The floor closes the bottom of a machine cabinet, keeping out dust and catching dropped screws. Nothing stands on it.

Datum: the frame's outer front left corner, x right, y to the rear, in mm.

- It rests on 40 wide steel rails round a 2500 × 900 outline, and on a cross rail at x 1230 to 1270. It is fixed permanently.
- Front posts, 40 square, are centred at y 20 and x 20, 530, 1280 and 2480. Another, 40 wide, fills y 20 to 40 at x 1880.
- The rear wall is the front wall turned half round about the frame's middle.
- Two inner posts, 20 in x by 40 in y, are centred at (1250, 340) and (2475, 340).
- All but the corner posts are fitted after the floor.
- Door pivots need the outer 20 along both long sides; end panels need the outer 6 at each end.
- Dry indoor air; 24 a year.

The floor only has to close a hole, so it is one flat piece of 1.5 mm DC01. It is laser-cut, welded to the rails and powder-coated with them. At 2452 × 852 mm it comes out of one 2500 × 1250 mm sheet, with no seam.

The edge is 24 mm inside the frame's outline. That stays 4 mm clear of the strip kept for the door pivots and still leaves 16 mm lying on the outer rails.

Each post gets a notch with 2 mm of clearance all round, which allows for the errors of a welded frame. The inner post at x 1250 needs a closed 24 × 44 mm window. This works because that post is put in after the floor.

On its own, this clearance would let in dust. The rails end flush with the posts' inner faces, so behind the six wall posts between the corners the clearance is open to below: slots 2 mm wide and up to 44 mm long, and a 2 mm square hole at each corner post. I close these gaps from above with a bead of non-sag polyurethane sealant, carried round the posts' corners onto the rails. The bead is 8 mm wide, so it still laps 4 mm onto the floor where the frame's errors open a gap from 2 to 4 mm. It is laid after coating, because the oven would spoil it.

Between rails the sheet spans up to 820 × 1190 mm. Its welded edges cannot tilt, so I take it as a clamped plate: under its own weight of 0.000116 N/mm², with a plate stiffness of 65,000 N mm, it will sag 0.0021 × 0.000116 × 820⁴ / 65,000, or about 1.7 mm. With nothing standing on it, I accept that and leave out folds and ribs.

The part in build123d (millimetres):

```python
"""Cabinet floor. Lies on the bottom rails, notched round the posts.

The origin is the middle of its underside, at x 1250, y 450 from the brief's datum.
"""

from build123d import *

CUT = Mode.SUBTRACT
LENGTH, DEPTH = 2500, 900
SHEET = 1.5
TUBE = 40
NARROW_TUBE = 20
STUDS_X, MULLION_X = (530, 1280), 1880  # the rear wall is the front wall turned about
FLOOR_INSET = 24
PANEL_POSTS_X, PANEL_Y = (LENGTH / 2, 2475), 320

play = 2  # sealed after coating where it is open to below, behind the wall posts and at the corners
front = [(x - LENGTH / 2, (TUBE - DEPTH) / 2) for x in (TUBE / 2, *STUDS_X, MULLION_X, LENGTH - TUBE / 2)]
with BuildPart() as floor:
    with BuildSketch():
        Rectangle(LENGTH - 2 * FLOOR_INSET, DEPTH - 2 * FLOOR_INSET)
        with Locations(*front, *((-x, -y) for x, y in front)):
            Rectangle(TUBE + 2 * play, TUBE + 2 * play, mode=CUT)
        with Locations(*((x - LENGTH / 2, PANEL_Y + TUBE / 2 - DEPTH / 2) for x in PANEL_POSTS_X)):
            Rectangle(NARROW_TUBE + 2 * play, TUBE + 2 * play, mode=CUT)
    extrude(amount=SHEET)

result = floor.part
```
